- Job: ties a micromanipulator to a raised platform. Datum: plate centre, underside at z = 0.
- Below: a flat platform with 1/4-20 holes on a 25.4 mm grid. The plate must shift at least 12 mm along y between holes. Cap heads are 9.5 mm across and 6.4 mm high.
- Above: a flat foot, 70 mm square, that covers the plate and goes on after it is bolted down. Nothing may stand above the top face.
- The foot is held by four M3 screws on a 63.5 mm square, which reach 9 mm below the top face.
- Load: 2.4 kg in all, of which 0.5 kg hangs 118 mm in front of the centre (-x).
- Indoors, with occasional drips of saline.
- 300 a year.

The bolts have to vanish under the foot, and that sets the thickness. A recess 6.7 mm deep takes the 6.4 mm heads, and 2.8 mm of floor under them makes 9.5 mm. The plate is milled from 6061-T6 and anodised against saline.

Slots 7 mm wide and 26 mm long lie in two rows 50.8 mm apart, twice the grid. Each row has two slots end to end, so two screws 25.4 mm apart can shift 16 mm along y. One 10.5 mm wide recess runs the length of each row, so the heads can follow.

The plate is 70 mm square like the foot. Four holes on the 63.5 mm square are drilled right through for the M3 screws. Their centres stand 3.25 mm from the edges, and 3.7 mm of metal separates them from the recesses. There are also two counterbored 7 mm holes 31.75 mm apart and four 3 mm holes on a 31.75 mm square.

CAD program (build123d, mm):

```python
"""Base plate."""

from build123d import *

DOWN = (0, 0, -1)
ON_Z = (Align.CENTER, Align.CENTER, Align.MIN)
GRID = 31.75
BASE, BASE_T = 70, 9.5
SLOT_ROWS, SLOT_W, SLOT_L, SLOT_Y = 50.8, 7, 26, 14  # for 1/4-20 screws on a 25.4 grid
BOLT_SEAT_W, BOLT_SEAT_DEPTH = 10.5, 6.7  # room for their heads
CORNER_SCREWS = 63.5


def spots(xs, ys, z):
    return [(x, y, z) for x in xs for y in ys]


def both(size):
    return (-size, size)


def at(point, way):
    """The place at a point whose z axis points the given way."""
    return Plane(origin=point, z_dir=way).location


def drill(points, d, depth, way=DOWN):
    with Locations(*[at(p, way) for p in points]):
        Cylinder(d / 2, depth, align=ON_Z, mode=Mode.SUBTRACT)


CORNER_HOLES = spots(both(CORNER_SCREWS / 2), both(CORNER_SCREWS / 2), BASE_T)
BASE_BOLTS = spots([0], both(GRID / 2), BASE_T)
BASE_TAPS = spots(both(GRID / 2), both(GRID / 2), BASE_T)

with BuildPart() as plate:
    Box(BASE, BASE, BASE_T, align=ON_Z)
    with BuildSketch():
        with GridLocations(SLOT_ROWS, 2 * SLOT_Y, 2, 2):
            SlotOverall(SLOT_L, SLOT_W, rotation=90)
    extrude(amount=BASE_T, mode=Mode.SUBTRACT)
    with BuildSketch(Plane.XY.offset(BASE_T)):
        with GridLocations(SLOT_ROWS, 0, 2, 1):
            SlotCenterToCenter(2 * SLOT_Y + SLOT_L - SLOT_W, BOLT_SEAT_W, rotation=90)
    extrude(amount=-BOLT_SEAT_DEPTH, mode=Mode.SUBTRACT)
    drill(BASE_BOLTS, SLOT_W, BASE_T)
    drill(BASE_BOLTS, BOLT_SEAT_W, BOLT_SEAT_DEPTH)
    drill(CORNER_HOLES + BASE_TAPS, 3, BASE_T)

result = plate.part
```
